- Cross-member of a classroom robot cart. It spans the 733 mm between the inner faces of two side rails.
- The rails are 40 x 40 mm profile with 8 mm slots. Corner brackets with M5 slot nuts join the bearer to them, on the bearer's side faces.
- Two bearers carry a robot arm's mounting plate. Their tops lie 10 mm below the rails' tops, and M5 screws come down into them 80 mm either side of mid-span.
- The other two lie level with the rails. One supports a shelf; the other has uprights bracketed to its underside.
- Worst load: 490 N on one bearer, shared by the two plate screws. Sag below 1 mm.
- Indoor use. Hands can reach the part of an end that hangs below a rail.
- 600 a year, one part for all four places.

Slots are needed on both sides, on top in one place and underneath in another. I use the rails' own 40 x 40 extrusion in 6063, which has three open slots and one closed face. Turned over, the same piece suits all four places: closed face down under the arm, closed face up elsewhere. No new die is needed.

The length is the full 733 mm, sawn square, so the ends butt against the rails.

The section has a second moment of about 107 000 mm⁴. With 245 N at each screw, 286 mm from the rail, it sags about 0.5 mm, and the stress is 245 × 286 / 5350 = 13 MPa. Stiffness governs, not strength.

Where an end hangs 10 mm below its rail, the sawn edges lie open to the hand. I break those edges by 0.3 mm before anodising. The ends need no threads, because the brackets hold the sides.

The model, in CadQuery:

```python
"""Bearer."""

import cadquery as cq

SIDES = (-1, 1)


def corners(x, y):
    return [(a * x, b * y) for a in SIDES for b in SIDES]


TAP_DRILL = {3: 2.5, 4: 3.3, 5: 4.2, 6: 5, 8: 6.8, 10: 8.5}
CART_W = 813
PROFILE = 40  # 40 x 40 T-slot profile, slot 8
HALF = PROFILE / 2
SLOT_W, SLOT_LIP, SLOT_DEPTH, SLOT_ROOM, SLOT_FLOOR = 8.2, 4, 12, 20, 10
PROFILE_R, PROFILE_SKIN = 2, 2
EDGE_BREAK = 0.3  # on sawn ends that a hand can reach
POST_X = (CART_W - PROFILE) / 2
INNER_X = POST_X - HALF
ARM_PLATE = (200, 210, 10)  # under the worktop


def open_edges(part, covered):
    """The edges of a profile's ends that stand out past what covers them, those of its hollows too."""
    edges = part.faces("<Z or >Z").edges()
    return edges.filter(lambda edge: edge.Center().x > covered + EDGE_BREAK / 2)


def slot(open_face=True):
    """The T-slot in the face at +x; in a closed face it stays behind a skin."""
    lip, floor = HALF - SLOT_LIP, HALF - SLOT_DEPTH
    mouth = [(HALF + 1, SLOT_W / 2), (lip, SLOT_W / 2), (lip, SLOT_ROOM / 2)] if open_face else [(HALF - PROFILE_SKIN, SLOT_ROOM / 2)]
    half = [*mouth, (floor + (SLOT_ROOM - SLOT_FLOOR) / 2, SLOT_ROOM / 2), (floor, SLOT_FLOOR / 2)]
    outline = [*half, *[(x, -y) for x, y in half[::-1]]]
    return cq.Workplane("XY").polyline(outline).close().extrude(INNER_X, both=True)


def make_rail():
    """Rails have one closed face, at +x."""
    rail = (
        cq.Workplane("XY")
        .box(PROFILE, PROFILE, 2 * INNER_X)
        .edges("|Z")
        .fillet(PROFILE_R)
        .faces(">Z")
        .workplane(origin=(0, 0, 0))
        .hole(TAP_DRILL[8])
    )
    for turn in (90, 180, 270):
        rail = rail.cut(slot().rotate((0, 0, 0), (0, 0, 1), turn))
    rail = rail.cut(slot(False))

    void = HALF - PROFILE_SKIN - SLOT_ROOM / 2 - 2
    hollow = cq.Workplane("XY").box(void, void, 2 * INNER_X).edges("|Z").fillet(1)
    for x, y in corners(HALF - PROFILE_SKIN - void / 2, HALF - PROFILE_SKIN - void / 2):
        rail = rail.cut(hollow.translate((x, y, 0)))
    return rail


def make_bearer():
    """Under the arm's plate it hangs lower than the rails, so that part of each end lies open."""
    return open_edges(make_rail(), HALF - ARM_PLATE[2]).chamfer(EDGE_BREAK)


result = make_bearer()
```
